- Closes a split ring in which a 30 mm welding hose slides along a robot's forearm.
- Datum: the hose's axis. The fixed half of the ring ends in a plane through it. That half has a 32 mm bore, is 45 mm outside and 26 mm long.
- In that plane, 19.25 mm to each side of the axis, are two 1.7 mm holes, 6.2 mm deep, for 2.2 x 9.5 mm tapping screws with 4.2 mm heads.
- A fitter opens it from outside, with a small screwdriver, to change the hose.
- Load: up to 100 N from the hose, pushing outward.
- It must not chafe the hose. 300 a year.

Matching the fixed half gives most of the shape: a half ring with a 32 mm bore, 45 mm outside and 26 mm long, its edges rounded by 2 mm where the hose slides.

The screws are the real question. They sit in a wall only 6.5 mm thick, and run straight into the fixed half. I put their heads 4 mm above the joint, which leaves 5.5 mm of thread below it. A closed round seat for the head would leave less than 1 mm of wall on the outside, and that would break off. So each seat is open to the side. The screwdriver gets in easily, and loose powder falls out after printing.

The holes in the cap are 2.5 mm, so the screws turn freely in it and draw it down. PA12 from the powder printer is tough enough to be opened at every hose change.

The model, in build123d:

```python
"""Hose guide cap. The origin lies on the forearm's axis; the hose's axis runs along Z at x = 68, and up, away from the forearm, is +X."""

from collections import namedtuple
from math import radians, tan
from build123d import *

PITCH = {2: 0.4, 2.5: 0.45, 3: 0.5, 4: 0.7, 5: 0.8, 6: 1, 8: 1.25, 10: 1.5, 12: 1.75, 20: 1.5, 22: 1, 25: 1.5, 33: 2}  # ISO 261; from M20 on, the fine threads of panel fittings
DRILL_POINT = 118
GUIDE_H = 68
GUIDE_D = 45
GUIDE_BORE = 32
GUIDE_W = 26
Drill = namedtuple("Drill", "at along d depth tap sink seat ream", defaults=(0, 0, None, False))  # tap: thread depth; sink: countersink; seat: counterbore (d, depth)


def chamfered(points):
    """The corners of a turned section, given as (diameter, z) or (diameter, z, chamfer), as (radius, z)."""
    plain, corners = [Vector(p[0] / 2, p[1]) for p in points], []
    for k, point in enumerate(points):
        sides = (plain[k - 1], plain[(k + 1) % len(plain)])
        corners += [plain[k] + (side - plain[k]).normalized() * point[2] for side in sides] if len(point) > 2 else [plain[k]]
    return [(corner.X, corner.Y) for corner in corners]


def turned(points):
    """The half section of a round piece, to revolve about Z."""
    return Face(Wire.make_polygon([(r, 0, z) for r, z in chamfered(points)]))


def outline(points, plane=Plane.XY):
    """A face through corners (x, y) or (x, y, fillet radius), laid on a plane."""
    face = Face(Wire.make_polygon([p[:2] for p in points]))
    for p in points:
        if len(p) > 2:
            face = face.fillet_2d(p[2], [face.vertices().sort_by_distance((p[0], p[1], 0))[0]])
    return plane.location * (face if face.normal_at().Z > 0 else -face)


def block(x, y, z, radius=0):
    """A block between two values on each axis, with rounded upright edges."""
    solid = Solid.make_box(x[1] - x[0], y[1] - y[0], z[1] - z[0], Plane((x[0], y[0], z[0])))
    return solid.fillet(radius, solid.edges().filter_by(Axis.Z)) if radius else solid


def drill(holes):
    """Hole feature: plain, tapped, countersunk or counterbored, ending in the drill's point; with no depth, the countersink's cone alone."""
    cutters = []
    for h in holes:
        core = h.d - PITCH[h.d] if h.tap else h.d
        mouth = [(h.sink, -0.01), (h.sink, 0), (h.d, (h.sink - h.d) / 2)] if h.sink else [(h.seat[0], 0), h.seat, (h.d, h.seat[1])] if h.seat else [(h.d, 0)]
        thread = [(h.d, h.tap), (core, h.tap)] if h.tap else []
        bottom = [*thread, (core, h.depth), (0, h.depth + core / 2 / tan(radians(DRILL_POINT / 2)))]
        section = turned([(0, mouth[0][1]), *(mouth + bottom if h.depth else mouth[:2] + [(0, h.sink / 2)])])
        cutters.append(Plane(h.at, z_dir=h.along).location * Solid.revolve(section, 360, Axis.Z))
    add(cutters, mode=Mode.SUBTRACT)


def guide_cap_holes():
    return [Drill((GUIDE_H + GUIDE_D / 2, s * (GUIDE_D + GUIDE_BORE) / 4, 0), (-1, 0, 0), 2.5, GUIDE_D / 2, seat=(4.6, GUIDE_D / 2 - 4)) for s in (-1, 1)]


def guide_half(side):
    """The lower (-1) or upper half of the ring that the hose slides in."""
    section = outline([(d / 2, s * GUIDE_W / 2, 2) for d, s in ((GUIDE_BORE, -1), (GUIDE_D, -1), (GUIDE_D, 1), (GUIDE_BORE, 1))], Plane.XZ)
    return Pos(GUIDE_H, 0) * Solid.revolve(section.rotate(Axis.Z, -90 * side), 180, Axis.Z)


with BuildPart() as cap:
    add(guide_half(1))
    drill(guide_cap_holes())
    for h in guide_cap_holes():  # each screw's seat is open to the side
        wide, deep = h.seat
        add(block((h.at[0] - deep, h.at[0]), sorted((h.at[1], 2 * h.at[1])), (-wide / 2, wide / 2)), mode=Mode.SUBTRACT)

result = cap.part
```
